This part closes the top of a moulded magnet carrier, 189 mm long and 11.2 mm wide, and also holds the loaded carrier (0.95 N) in place in its rack, even stood on end, while letting go under a hand push of less than 10 N. Heights are from the carrier's rim and lengths from its middle: the rim has two rebates of 40.2 x 8.2 mm, 1.3 mm deep, centred at 71 mm either side, and the aluminium channel above has a 6.2 mm wide ceiling at 3.5 mm with 45° flanks opening to 10.6 mm at 1.3 mm. Notches 0.9 mm deep with 22° ramps lie in that ceiling at 75 mm either side; the part is bonded on, rinsed and wiped with 70% ethanol, and 5,000 are needed a year.

The cover can be its own spring, so I mould lid and latch together in copolyester, which withstands ethanol. It is 3.2 mm thick, leaving 0.3 mm under the ceiling, and 2.6 mm bevels clear the flanks.

- **Leaves:** two, each 6.0 mm wide and 1.6 mm thick, with a ramped pad 17 mm from the root. The pad stands 1.1 mm proud, so the ceiling bends the leaf 0.8 mm.
- **Force:** with 16 mm to the near edge of the pad's flat crest and 1.6 GPa, each pushes with 1.9 N at 1.5 x 1.6 x 0.8/16² = 0.75% strain. As the carrier leaves its notches, one pad climbs on the far edge of its crest, 18 mm from the root, where the leaf gives only 1.9 x (16/18)³ = 1.33 N. Even with that for both, the 22° ramps alone hold 2 x 1.33 x tan 22° = 1.07 N, above the carrier's weight.
- **At rest:** the pad stops 0.1 mm short of the notch's top, so the leaf carries no strain and does not creep.
- **Tongues:** they fit the rebates and floor the 1.6 mm slits, which stops a leaf being pressed too far.

The slits are open at both sides for rinsing, and the mould parts on the long middle plane, so they need no slides.

CAD program (CadQuery, mm):

```python
"""Bar cover. The bar is the magnet carrier: z = 0 is its underside, 19.5 mm below the rim.

RAIL_Z, CEILING_Z and BAR_Z alone are measured from the rack's underside.
"""

from math import radians, tan
import cadquery as cq

LENGTH = 190
RAIL_Z = 6.7
TRACK_W = 10.6
CEILING_Z = 28.7
NOTCH_X = 75
NOTCH_D, NOTCH_L, RAMP_L, RAMP_ANGLE = 10, 2, 3, 22  # of the notches and the pads alike
DRAFT = 0.6  # of the mouldings
BAR_L, BAR_H, BAR_R = 189, 22.7, 2
BAR_W = 11.2
FOOT_BEVEL, TOP_BEVEL = 1.3, 2.6  # upside down, the wide foot is 0.6 too high for the channel above
NOSE_L, NOSE_DROP = 3.5, 1.7  # flats and bevels taper at both ends and steer the bar into the track
COVER_T = 3.2
TONGUE_X, TONGUE_L, TONGUE_W, TONGUE_H = 71, 40, 8, 1.3
LEAF_L, LEAF_T, LEAF_GAP = 17, 1.6, 1.2  # root to pad; pressed flush, a leaf lands on the closed floor under it
PAD_BITE = 0.8  # the pad rubs along the channel's ceiling and rests unstrained in its notch


def rise(run, angle):
    return run * tan(radians(angle))


BAR_Z = RAIL_Z + (BAR_W - TRACK_W) / 2 - FOOT_BEVEL  # the bar's foot bevels ride on flanks below it, which centre the bar
RIM_Z, PAD_Z = BAR_H - COVER_T, CEILING_Z - BAR_Z + PAD_BITE
LEAF_W, LEAF_ROOT, LEAF_TIP = BAR_W - 2 * TOP_BEVEL, NOTCH_X - LEAF_L, NOTCH_X + NOTCH_L / 2 + RAMP_L


def bevelled(x, width, bottom, top, lower_bevel, upper_bevel):
    """The section of the bar with its cover, at x."""
    w = width / 2
    return (
        cq.Workplane("YZ", origin=(x, 0, 0))
        .polyline([
            (-w + lower_bevel, bottom), (w - lower_bevel, bottom),
            (w, bottom + lower_bevel), (w, top - upper_bevel),
            (w - upper_bevel, top), (-w + upper_bevel, top),
            (-w, top - upper_bevel), (-w, bottom + lower_bevel),
        ])
        .close()
        .val()
    )


def detents(crest):
    """Both pads: a round crest at that height, with a ramp on either side."""
    flat, fall = NOTCH_L / 2, rise(RAMP_L, RAMP_ANGLE)
    sections = [
        cq.Workplane("YZ", origin=(NOTCH_X + x, 0, crest - drop - NOTCH_D / 2)).circle(NOTCH_D / 2).val()
        for x, drop in ((-flat - RAMP_L, fall), (-flat, 0), (flat, 0), (flat + RAMP_L, fall))
    ]
    return cq.Workplane(obj=cq.Solid.makeLoft(sections, True)).mirror("YZ", union=True)


def bar_outside():
    """Bar and cover as one block."""
    end = BAR_L / 2
    sections = [
        bevelled(x, BAR_W, drop, BAR_H - drop, FOOT_BEVEL, TOP_BEVEL)
        for x, drop in ((-end, NOSE_DROP), (NOSE_L - end, 0), (end - NOSE_L, 0), (end, NOSE_DROP))
    ]
    block = cq.Workplane(obj=cq.Solid.makeLoft(sections, True))
    # Rounded ends, drafted from the middle
    corner_x = end - rise(BAR_W / 2, DRAFT)
    plan = (
        cq.Workplane("XY")
        .polyline([(end, 0), (corner_x, BAR_W / 2), (-corner_x, BAR_W / 2),
                   (-end, 0), (-corner_x, -BAR_W / 2), (corner_x, -BAR_W / 2)])
        .close()
        .extrude(BAR_H)
        .edges("|Z and (<Y or >Y)")
        .fillet(BAR_R)
    )
    return block.intersect(plan)


slit_h, slit_end = COVER_T - LEAF_T, LEAF_TIP + LEAF_GAP


def slit_section(y):
    """The section of a slit, which widens from the middle plane."""
    draft = rise(abs(y), DRAFT)
    floor, ceiling = RIM_Z - draft, RIM_Z + slit_h + draft
    return (
        cq.Workplane("XZ", origin=(0, y, 0))
        .moveTo(LEAF_ROOT, ceiling)
        .threePointArc((LEAF_ROOT - slit_h / 2 - draft, RIM_Z + slit_h / 2), (LEAF_ROOT, floor))
        .lineTo(slit_end + draft, floor)
        .lineTo(slit_end + draft, BAR_H + 1)
        .lineTo(LEAF_TIP - draft, BAR_H + 1)
        .lineTo(LEAF_TIP - draft, ceiling)
        .close()
        .val()
    )


# drafted from its middle plane
cover = (
    cq.Workplane("XZ")
    .center(0, RIM_Z + COVER_T)
    .rect(LENGTH, 2 * COVER_T)
    .extrude(BAR_W, both=True, taper=DRAFT)
    .intersect(bar_outside())
)

# Two tongues locate the cover and are the floors under its leaves
tongues = (
    cq.Workplane("XZ")
    .pushPoints([(-TONGUE_X, RIM_Z), (TONGUE_X, RIM_Z)])
    .rect(TONGUE_L, 2 * TONGUE_H)
    .extrude(TONGUE_W / 2, both=True, taper=DRAFT)
)
cover = cover.union(tongues)

# The bevels run out beside each leaf
runouts = (
    cq.Workplane("XY", origin=(0, 0, RIM_Z))
    .polyline([(LEAF_ROOT - LEAF_GAP, LEAF_W / 2), (slit_end, LEAF_W / 2), (slit_end + NOSE_L, BAR_W / 2),
               (LEAF_ROOT - LEAF_GAP - NOSE_L, BAR_W / 2)])
    .close()
    .extrude(COVER_T)
    .mirror("XZ", union=True)
    .mirror("YZ", union=True)
)
cover = cover.cut(runouts)

# A slit under each leaf and round its tip, open to both sides for rinsing
slit = cq.Solid.makeLoft([slit_section(y) for y in (-BAR_W / 2, 0, BAR_W / 2)], True)
cover = cover.cut(cq.Workplane(obj=slit).mirror("YZ", union=True))

# Pads
pads = detents(PAD_Z).intersect(
    cq.Workplane("XY", origin=(0, 0, PAD_Z)).box(BAR_L, LEAF_W, 2 * (PAD_Z - BAR_H))
)
cover = cover.union(pads)

result = cover
```
